The coil and live circuit board of our fan motor need a cover that slides on from behind and stays on without screws. 500,000 a year, cheap, slow to burn, for air from -30 to +32 °C.

Datum: shaft axis, mid-stack, coil towards -x.

- Core: 60 mm wide (y), 10 ± 0.25 thick, its legs ending at x = -35. The cover should sit on it without rattling.
- Bearing cups: 19.5 mm radius round the shaft, above and below the core.
- Board: back edge at x = -58, y = ±23.8, z = -7.5 to -9.1; parts on it stand up to 21 mm high.
- Catches on the coil former: 1.2 mm wide barbs at y = ±15.55, front face at x = -23, tips at z = -15.2. Fins opposite reach z = 14.4.

It must not go on upside down, and the rating goes on its closed end. Room: 70 mm across y, and back to x = -70.

PVC resists burning by nature and is cheap. The cover is moulded along its length, with one slide for the catch windows.

It is a box 53 x 32 mm and 46 long, with 1.5 mm walls, open at x = -14.5. The back wall clears the board by 1 mm. A 21 mm radius is cut from top and bottom round the cups, 1.5 mm clear of them.

A channel on each side takes the core and brings the width to 63.6 mm. The channels stand 0.4 to 0.6 mm off the core. Three small ribs in each crush to fit. The one at the core's edge overlaps a nominal core by 0.05 mm. The ribs above and below overlap it by 0.15 mm each, because the stack's thickness varies: with 0.05 mm there, the thinnest stack would have 0.15 mm of play and the cover could rattle. With 0.15 mm the thinnest stack is still pinched by 0.025 mm a side, and the thickest crushes the ribs by 0.275 mm. The channels' ends stop on the core's legs.

Two 4 x 3 mm windows in the floor snap over the barbs with 0.4 mm play. A rib inside one wall, at z = 8.3, passes over the board; with the cover upside down it hits the board's edge. The closed end has a panel for the rating, 38 x 17 mm and sunk 0.3 mm.

CAD program (CadQuery, mm):

```python
"""Cover."""

import math

import cadquery as cq

DRAFT = 0.5
WALL = 1.5
SHEET, SHEETS = 0.5, 20  # the press gauges the strip and counts sheets, which holds a stack to +-0.25
FACE = SHEET * SHEETS / 2
CORE_W = 60
CORE_BACK = -35
MOUTH, COVER_L, COVER_W, COVER_H, END_R, EDGE_R, CUTOUT_R = -14.5, 46, 53, 32, 4.5, 1.8, 21
CHANNEL_W, CHANNEL_H, CHANNEL_L = 63.6, 13.6, 22
CHANNEL_WALL, CRUSH_R, CRUSH, CRUSH_Y = 1.2, 0.7, 0.1, 28  # the channels clear the stack, and ribs in them grip it
STACK_CRUSH = 0.3  # across the stack's thickness, so that the thinnest is gripped too
STOP_RIB_L, STOP_RIB_H, STOP_RIB_Z = 10, 3, 8.3  # meets the board if the cover is upside down
PANEL_W, PANEL_H, PANEL_DEPTH = 38, 17, 0.3  # sunk in the end, for the rating
CATCH_X = -23
CATCH_L = 4
CATCH_W = 3
CATCH_PLAY = 0.4
FLANGE_Y = 15.55


def drafted_block(width, height, length):
    """A block from the mouth back, narrowing by the draft."""
    narrowing = 2 * length * math.tan(math.radians(DRAFT))
    return (
        cq.Workplane("YZ", origin=(MOUTH, 0, 0))
        .rect(width, height)
        .workplane(offset=-length)
        .rect(width - narrowing, height - narrowing)
        .loft()
    )


def cover_body(inset=0):
    """The cover's outside, or with inset = WALL the room in it."""
    thin = min(inset, CHANNEL_WALL)
    channel = drafted_block(CHANNEL_W - 2 * thin, CHANNEL_H - 2 * thin, CHANNEL_L - inset)
    channel = channel.faces("<X").edges("<Y or >Y").fillet(END_R - inset)
    if not inset:
        channel = (
            channel.edges()
            .filter(lambda e: abs(e.Center().z) > FACE and e.Center().x < MOUTH - 1)
            .fillet(0.5)
        )
    box = drafted_block(COVER_W - 2 * inset, COVER_H - 2 * inset, COVER_L - inset)
    box = box.faces("<X").edges().fillet(END_R - inset)
    box = (
        box.edges()
        .filter(lambda e: abs(e.Center().x - MOUTH + COVER_L / 2) < END_R)
        .fillet(EDGE_R - inset / 2)
    )
    return box.union(channel)


def catch_windows():
    depth = 2 * WALL
    widening = 2 * depth * math.tan(math.radians(DRAFT))
    return (
        cq.Workplane("XY", origin=(0, 0, WALL + 0.5 - COVER_H / 2 - depth))
        .pushPoints([(CATCH_X + CATCH_PLAY - CATCH_L / 2, y) for y in (-FLANGE_Y, FLANGE_Y)])
        .rect(CATCH_L + widening, CATCH_W + widening)
        .extrude(depth, taper=DRAFT)
    )


def cover_room():
    """The room in the cover, less the crush ribs on three faces of each channel and the rib that keys it."""
    off, start = CRUSH_R - CRUSH / 2, MOUTH - 4
    ribs = [(s * y, z) for s in (1, -1) for y, z in ((CORE_W / 2 + off, 0), (CRUSH_Y, FACE + off), (CRUSH_Y, -FACE - off))]
    room = cover_body(WALL)
    for y, z in ribs:
        radius = off + (STACK_CRUSH if z else CRUSH) / 2  # the ribs above and below the core stand prouder
        crush_rib = (
            cq.Workplane("XY")
            .polyline([(CORE_BACK, 0), (CORE_BACK, radius), (start, radius), (start + 3, 0.1), (start + 3, 0)])
            .close()
            .revolve(360, (0, 0, 0), (1, 0, 0))
        )
        room = room.cut(crush_rib.translate((0, y, z)))
    stop_rib = (
        cq.Workplane("YZ", origin=(MOUTH - COVER_L, -COVER_W / 2, STOP_RIB_Z))
        .rect(2 * (STOP_RIB_H + WALL), CHANNEL_WALL)
        .extrude(STOP_RIB_L + WALL, taper=DRAFT)
    )
    return room.cut(stop_rib)


cutout = cq.Workplane("XY").circle(CUTOUT_R).extrude(COVER_H, both=True)
panel = (
    cq.Workplane("YZ", origin=(MOUTH - COVER_L, 0, 0))
    .rect(PANEL_W, PANEL_H)
    .extrude(PANEL_DEPTH, taper=10)
)
cover = cover_body().cut(cover_room()).cut(cutout).cut(catch_windows()).cut(panel)

result = cover
```
